- One of four legs under a training drone, leaning 19.5° from the vertical. Distances run along the leg from the skid's axis.
- Foot: a fitting with an 18.2 mm bore, from its stop at 11 to its mouth at 42. An M3 bolt crosses it at 31, parallel to the skid.
- Top: a clamp of the same bore, from 424 to a stop at 461.
- Between them, clamps for a battery tray (294 to 317) and, on two legs, a plug holder grip the same diameter and slide on from the foot.
- Load: 245 N vertically at the skid in a hard landing.
- Mud and wet grass. Damaged legs are replaced in the field.
- 4,000 a year.

Every neighbour grips a plain round, and the clamps must slide along it, so the leg is a straight 18 mm tube without steps. Sawn stock suits a piece that hirers will damage: a spare is cheap and needs no tool of its own.

The worst bending is where the top clamp begins. There 245 N acts at 424 x sin 19.5° = 141 mm, which makes 35 N m. A 1.5 mm wall has a section modulus of 296 mm3, so the stress is 117 MPa. 6061-T6 yields at about 240, which leaves half for rougher landings. The tray ties the legs together and helps, but I don't count on it.

The length of 450 mm fills the distance between the two stops, so landing loads go into the stops and not into the bolt. The one hole, 3.2 mm, lies 20 mm from the lower end, where bending is small. The tube is anodised.

The model, in CadQuery:

```python
"""Leg."""

import cadquery as cq

GEAR_T = 1.5
LEG_D = 18
LEG_FROM = 11
LEG_L = 450
TEE_BOLT = 31
TUBE_HOLE = 3.2

leg = (
    cq.Workplane("XY", origin=(0, 0, LEG_FROM))
    .circle(LEG_D / 2)
    .circle(LEG_D / 2 - GEAR_T)
    .extrude(LEG_L)
)
bolt_hole = (
    cq.Workplane("XZ", origin=(0, 0, TEE_BOLT))
    .circle(TUBE_HOLE / 2)
    .extrude(LEG_D, both=True)
)

result = leg.cut(bolt_hole)
```
